The back wall of a towed ball launcher carries its handle, wheels, battery and electronics, and closes a plastic shell whose inner sides stand 109 mm from the centre at the bottom and 101 mm at the top. It rises from a floor 61.5 mm above the court to 405 mm, leaning 2.6° forward, and its outer face is 176 mm behind the pan axis at 55 mm height; measured up the wall from the court, it takes the wheel bracket at 76 and 104 mm (M5, 82 mm to each side), the battery at 164 and 194 mm (M5), a switch panel centred at 305 mm (M4, 80 × 102 mm) and the handle at 392 mm (three M5, 66 mm apart). Its inner side takes the main board, centred 48 mm to the right at 178 mm (M3, 80 × 120 mm), and a ball guide at 136 and 310 mm (M4, 34 and 86 mm to the left). The floor's three M5 nuts lie 147 mm behind the pan axis, 72 mm apart. Left and right are as seen from the front. A kerb can load the wheel bracket with 640 N, on the left a moving part sweeps 267 mm from the tilt axis (120 mm ahead of the pan axis, 200 mm up), mass matters, and 2,000 are needed a year.

Everything here bolts to one flat face, so a single folded sheet does the job. In 2 mm 5052 it weighs about 0.5 kg; in 1.5 mm steel it would be about 1.0 kg. The alloy also bends without cracking at a 2 mm inside radius.

A kerb puts 640 / 4 = 160 N of shear on each wheel-bracket screw, or 13 MPa of bearing pressure round its nut's 6.4 mm shank. The wheels' overhang adds a pull on the nuts, which is to be tested. Flanges 24 mm deep stiffen both sides and lie 2 mm inside the shell's open edges. The left one is cut back to a 270 mm radius round the tilt axis, because the moving part would otherwise touch it. A foot flange takes three M5 screws into the floor.

The 38 × 110 mm window lets switch, fuse and socket through from the panel. Pressed-in nuts and standoffs mean that each part is screwed on from its own side. The rim's edges are broken by 0.3 mm for the mechanics' hands.

The model, in CadQuery:

```python
"""Rear frame."""

import math
import cadquery as cq

TILT_Y, TILT_Z = -120, 200  # the tilt axis, round which the moving part swings
WALL = 3
HEM_Z = 55
REAR_Y, REAR_DRAFT = 176, 2.6  # the frame's flat rear wall at the hem
SKIRT = [(HEM_Z, 112), (405, 104)]  # level outlines: height, half width of the rear step
THIN, ALLOY = 1.5, 2  # a steel sheet and one of aluminium
EDGE_BREAK = 0.3  # brushed onto the rims of large sheets that a hand meets
FLOOR_Z = 60
FLOOR_TOP = FLOOR_Z + THIN
FRAME_TOP, FRAME_FOOT_Y, FRAME_FLANGE, FRAME_PLAY, FRAME_RELIEF = 405, 138, 24, 2, 8
SWING_R = 270  # the left flange is cut back so far from the tilt axis, for the moving part
BOARD_AT, BOARD_HOLES = (48, 178), (80, 120)
PANEL_AT = 305
PANEL_SCREWS = (80, 102)
PANEL_COLUMN, PANEL_WINDOW = 12, (38, 110)
BATTERY_V = 116


def rear_y(z):
    """The frame's rear wall at a height."""
    return REAR_Y - (z - HEM_Z) * math.tan(math.radians(REAR_DRAFT))


def bay(z):
    """The half width of the rear step at a height."""
    (low_z, low_bay), (high_z, high_bay) = SKIRT
    return low_bay + (high_bay - low_bay) * (z - low_z) / (high_z - low_z)


X, Y, Z = cq.Vector(1, 0, 0), cq.Vector(0, 1, 0), cq.Vector(0, 0, 1)
DRAFT_COS, DRAFT_SIN = math.cos(math.radians(REAR_DRAFT)), math.sin(math.radians(REAR_DRAFT))
REAR_OUT, REAR_UP = cq.Vector(0, DRAFT_COS, DRAFT_SIN), cq.Vector(0, -DRAFT_SIN, DRAFT_COS)
REAR = cq.Plane(cq.Vector(0, rear_y(0), 0), X, REAR_OUT * -1)  # x across, y up along the wall, z forward into it

# screws: thread diameter, places
FRAME_SCREWS = (5, [(x, FRAME_FOOT_Y + 9) for x in (-72, 0, 72)])
AXLE_BRACKET_SCREWS = (5, [(x, v) for x in (-82, 82) for v in (76, 104)])
HANDLE_BRACKET_SCREWS = (5, [(x, 392) for x in (-66, 0, 66)])
PANEL_SCREW_SET = (4, [(x * PANEL_SCREWS[0] / 2, PANEL_AT + v * PANEL_SCREWS[1] / 2) for x in (-1, 1) for v in (-1, 1)])
CRADLE_SCREWS = (5, [(0, BATTERY_V + v) for v in (48, 78)])
BOARD_SCREWS = (3, [(BOARD_AT[0] + x * BOARD_HOLES[0] / 2, BOARD_AT[1] + y * BOARD_HOLES[1] / 2) for x in (-1, 1) for y in (-1, 1)])
GUIDE_SCREWS = (4, [(x, v) for x in (-86, -34) for v in (136, 310)])
CLEARANCE = {3: 3.4, 4: 4.5, 5: 5.5, 6: 6.6, 8: 8.5, 10: 10.5}
CLINCH = {4: 5.4, 5: 6.4, 6: 8.7}  # self-clinching nuts: shank
STANDOFF_D = {3: 4.2, 4: 7.1}  # self-clinching


def drill(body, plane, screws, sizes):
    """Holes for a set of screws through the sheet that lies on a plane."""
    d, places = screws
    return body.copyWorkplane(cq.Workplane(plane)).pushPoints(places).circle(sizes[d] / 2).cutBlind(ALLOY)


def leg(start, end, way, inward, length, t, corner=3):
    """A flat flange that runs along way from the outside corner start-end."""
    half = (end - start).Length / 2
    return (
        cq.Workplane(cq.Plane((start + end) * 0.5, way.cross(inward), inward))
        .moveTo(-half, 0)
        .lineTo(half, 0)
        .lineTo(half, length - corner)
        .tangentArcPoint((half - corner, length), relative=False)
        .lineTo(corner - half, length)
        .tangentArcPoint((-half, length - corner), relative=False)
        .close()
        .extrude(t)
    )


def bend(body, start, end, first, second, t):
    """Turns the sharp outside corner start-end, whose legs run along first and second, into a bend of inside radius t."""
    run, r = end - start, t
    half = first.getAngle(second) / 2
    centre = (r + t) / math.sin(half)
    plane = cq.Plane(start, (first + second).normalized(), run)

    def at(size, side):
        return (centre - size * math.sin(half), side * size * math.cos(half))

    corner = (
        cq.Workplane(plane)
        .polyline([(centre, 0), at(r + 2 * t, -1), (-2 * t, 0), at(r + 2 * t, 1)])
        .close()
        .extrude(run.Length)
    )
    arc = (
        cq.Workplane(plane)
        .moveTo(*at(r, -1))
        .threePointArc((centre - r, 0), at(r, 1))
        .lineTo(*at(r + t, 1))
        .threePointArc((centre - r - t, 0), at(r + t, -1))
        .close()
        .extrude(run.Length)
    )
    return body.cut(corner).union(arc)


def rear_frame_sheet():
    """The machine's back. It carries handle, wheels, battery and board; its flanges lie inside the shell's open edges."""

    def edge(side, z):
        return cq.Vector(side * (bay(z) - WALL - FRAME_PLAY), rear_y(z), z)

    flanges = {side: [edge(side, z) for z in (FLOOR_TOP + FRAME_RELIEF, FRAME_TOP)] for side in (-1, 1)}
    inward = {side: (high - low).normalized().cross(REAR_OUT) * side for side, (low, high) in flanges.items()}
    low, high = (end + inward[1] * FRAME_RELIEF for end in flanges[1])
    ends = [cq.Vector(side * low.x, rear_y(FLOOR_TOP), FLOOR_TOP) for side in (-1, 1)]

    half = [REAR.toLocalCoords(point).toTuple()[:2] for point in (ends[1], low, *flanges[1], high)]
    frame = (
        cq.Workplane(REAR)
        .polyline(half + [(-x, v) for x, v in half[::-1]])
        .close()
        .extrude(ALLOY)
        .edges(
            cq.selectors.NearestToPointSelector((low.x, low.y, low.z))
            + cq.selectors.NearestToPointSelector((-low.x, low.y, low.z))
        )
        .fillet(2)
    )
    window = (
        cq.Workplane(REAR)
        .center(PANEL_COLUMN, PANEL_AT)
        .rect(*PANEL_WINDOW)
        .extrude(ALLOY)
        .edges(cq.selectors.ParallelDirSelector(REAR_OUT))
        .fillet(8)
    )
    frame = frame.cut(window)

    frame = frame.union(leg(*ends, Y * -1, Z, ends[0].y - FRAME_FOOT_Y, ALLOY))
    frame = bend(frame, *ends, Y * -1, REAR_UP, ALLOY)
    for side, corner in flanges.items():
        frame = frame.union(leg(*corner, REAR_OUT * -1, inward[side], FRAME_FLANGE, ALLOY, 6))
        frame = bend(frame, *corner, REAR_OUT * -1, inward[side], ALLOY)

    swing = (
        cq.Workplane(cq.Plane(cq.Vector(flanges[-1][0].x, TILT_Y, TILT_Z), normal=inward[-1]))
        .workplane(offset=-10)
        .circle(SWING_R)
        .extrude(20)
    )
    frame = frame.cut(swing)

    for screws, sizes in (
        (BOARD_SCREWS, STANDOFF_D),
        (GUIDE_SCREWS, STANDOFF_D),
        (HANDLE_BRACKET_SCREWS, CLEARANCE),
        (AXLE_BRACKET_SCREWS, CLINCH),
        (PANEL_SCREW_SET, CLINCH),
        (CRADLE_SCREWS, CLINCH),
    ):
        frame = drill(frame, REAR, screws, sizes)
    floor = cq.Plane(cq.Vector(0, 0, FLOOR_TOP), X, Z)
    return drill(frame, floor, FRAME_SCREWS, CLEARANCE)


def outer_rim(body):
    """The sharp outer edges of both skins of a folded sheet, followed round its bends."""
    faces = body.faces().vals()
    skins, rim = sorted(faces, key=lambda face: face.Area())[-2:], []
    for skin in skins:
        for edge in skin.outerWire().Edges():
            beyond = next(
                face for face in faces
                if not face.isSame(skin) and any(edge.isSame(other) for other in face.Edges())
            )
            middle = edge.positionAt(0.5)
            if beyond.normalAt(middle).dot(skin.normalAt(middle)) < 0.9:
                rim.append(edge)
            elif not any(beyond.isSame(other) for other in skins):
                skins.append(beyond)
    return rim


sheet = rear_frame_sheet()

result = sheet.newObject(outer_rim(sheet)).chamfer(EDGE_BREAK)
```
